- Closes the front of a small oil pump inside a vacuum pump's sump; its inner face is one wall of the pumping chamber.
- It sits on a flat round boss, 53 mm across. All positions are from the shaft axis at the boss's centre.
- Chamber: 36.5 mm bore, centre 1.2 mm below the axis. The rotor in it has 0.08 mm of end room in all, and rubs lightly.
- Two kidney-shaped ports beside the chamber reach out to 24.3 mm from the axis.
- A vent groove in the boss's face, 2.5 mm wide and 0.2 mm deep, runs from the delivery port out to the rim. It lets air out when the pump primes, and little oil. The lid covers it and must leave it open.
- The boss has three M4 threads on a 22.5 mm radius, at 90°, 210° and 330°.
- Up to 2 bar of mineral oil, at up to 90 °C.
- 2,000 a year.

This is a wall that must stay flat, so the question is thickness. Two bar over the whole 36.5 mm chamber is 209 N, carried at three screws. For 2.9 mm steel the plate stiffness is about 447,000 N·mm, and the bulge is 0.036 × 209 × 22.5² / 447,000 = 0.009 mm. That is small beside the 0.08 mm of end room.

I laser-cut it from 3 mm stainless 304 sheet and grind the running face, which takes it to 2.9 mm. Stainless needs no coating, which would have to come off that face anyway.

The disc covers the full 53 mm boss. Beyond the ports that leaves just over 2 mm of metal-to-metal land, broken only by the vent groove. That is enough without a gasket, whose thickness would add to the rotor's end room. Sealing compound is out too, as it could block the vent. Three plain 4.5 mm holes take M4 screws. Nothing has to centre the lid, because its inner face is plain.

The part in build123d (millimetres):

```python
"""Oil pump lid."""

from math import cos, radians, sin, tan
from build123d import *

BOSS_D = 53
LID_T = 2.9
UP = (0, 0, 1)
BASE = (Align.CENTER, Align.CENTER, Align.MIN)
CUT = Mode.SUBTRACT


def polar(r, angle):
    return r * cos(radians(angle)), r * sin(radians(angle))


def slope(angle):
    return tan(radians(angle))


OIL_LID_SCREWS = [polar(22.5, a) for a in (90, 210, 330)]


def at_z(spots, z):
    return [(u, v, z) for u, v in spots]


def pegs(spots, way, d, length, draft=0, mode=Mode.ADD):
    with Locations(*[Plane(spot, z_dir=way) for spot in spots]):
        if draft:
            Cone(d / 2, d / 2 - length * slope(draft), length, align=BASE, mode=mode)
        else:
            Cylinder(d / 2, length, align=BASE, mode=mode)


def holes(spots, way, d, depth, draft=0):
    pegs(spots, way, d, depth, draft, CUT)


with BuildPart() as lid:
    Cylinder(BOSS_D / 2, LID_T, align=BASE)
    holes(at_z(OIL_LID_SCREWS, 0), UP, 4.5, LID_T)

result = lid.part
```
